Two knife blades slide against each other under a bar, and I need the member that the upper blade runs on. Distances run along the bar's centreline, from the point abreast of the arm's swing axis, which stands 67 mm behind it.

Inboard, a gear case holds the member over 4 to 39 mm with M6 screws at 12 and 31. Outboard, M6 screws pass through at 60, 160, 260, 351 and 419 mm, and the tip of an M8 bolt reaches into the member from above at 463. Each of the seven M6 screws runs through a 6.2 mm bore sleeve between the blades' guides. A separate bar on top takes the bending. The case allows 3 mm of thickness. The gaps between the teeth begin 16 mm from the centreline at the cutting edge and, because they are bevelled, 14.2 mm from it at the face that runs on the member. They must stay open. The blade moves 12 mm out and 12 mm back, 1,500 times a minute, in grit and wet grass. Ten a year.

Wear decides this part: a hardened blade rubs out and back on it 25 times a second with grit in between. I cut it from 3 mm wear plate of 450 HB, which arrives hard and flat, so there is no hardening to warp a strip half a metre long. Laser cutting handles it at full hardness. A phosphate finish holds oil.

It is 28 mm wide. That supports the blade's back almost fully and stays inside the roots of the gaps, by 2 mm at the cutting edge and by 0.2 mm at the face that rubs, so cut grass doesn't pack against an edge.

The length is 519 mm, from inside the gear case to 17 mm past the end bolt. Seven 6.2 mm holes match the sleeves' bores and keep the guides in line; the end bolt gets 9 mm, so its tip enters freely. The outer corners are rounded to 6 mm, because they pass through grass.

The model, in build123d:

```python
"""Spine. x = 0 is abreast of the swing axis and outboard is -x; the blade runs on the face at z = 0."""

from build123d import *

TIP_X = -463
SPINE_T = 3
SPINE_W = 28
STIFFENER_X = (-477, -38)
BAR_SCREW_X, NOSE_SCREW_X = (-260, -160, -60), (12, 31)
SKID_X = -385
SKID_SCREWS = 68
SKID_SCREW_X = (SKID_X - SKID_SCREWS / 2, SKID_X + SKID_SCREWS / 2)
GUIDES = (*SKID_SCREW_X, *BAR_SCREW_X, *NOSE_SCREW_X)
CASE_FRONT = 40
THREADS = {3: (0.5, 3.4, 5.5, 2, 2.4, 4), 4: (0.7, 4.5, 7, 2.8, 3.2, 5), 5: (0.8, 5.5, 8, 3.5, 4.7, 6.2), 6: (1, 6.6, 10, 4, 5.2, 7), 8: (1.25, 9, 13, 5.3, 6.8, 9.2), 10: (1.5, 11, 16, 6.4, 8.4, 11)}
PITCH, CLEAR = ({d: row[k] for d, row in THREADS.items()} for k in (0, 1))


def both_sides(half):
    """An outline that is symmetric about the x axis, from its upper half."""
    return [*half, *[(x, -y, r) for x, y, r in reversed(half)]]


def outline(plane, points):
    """A closed sketch through (u, v) or (u, v, corner radius)."""
    with BuildSketch(plane) as sketch:
        Polygon(*[p[:2] for p in points], align=None)
        for u, v, radius in [p for p in points if len(p) > 2 and p[2]]:
            fillet(sketch.vertices().sort_by_distance((u, v, 0))[0], radius)
    return sketch.sketch


def flat_strip(x0, width, t):
    with BuildPart() as strip:
        extrude(outline(Plane.XY, both_sides([(x0, width / 2, 6), (CASE_FRONT - 1, width / 2, 2)])), t)
        with Locations(*[(x, 0) for x in GUIDES]):
            Hole(6.2 / 2, t)
    return strip.part


with BuildPart() as spine:
    add(flat_strip(STIFFENER_X[0] - 3, SPINE_W, SPINE_T))
    with Locations((TIP_X, 0)):
        Hole(CLEAR[8] / 2, SPINE_T)

result = spine.part
```
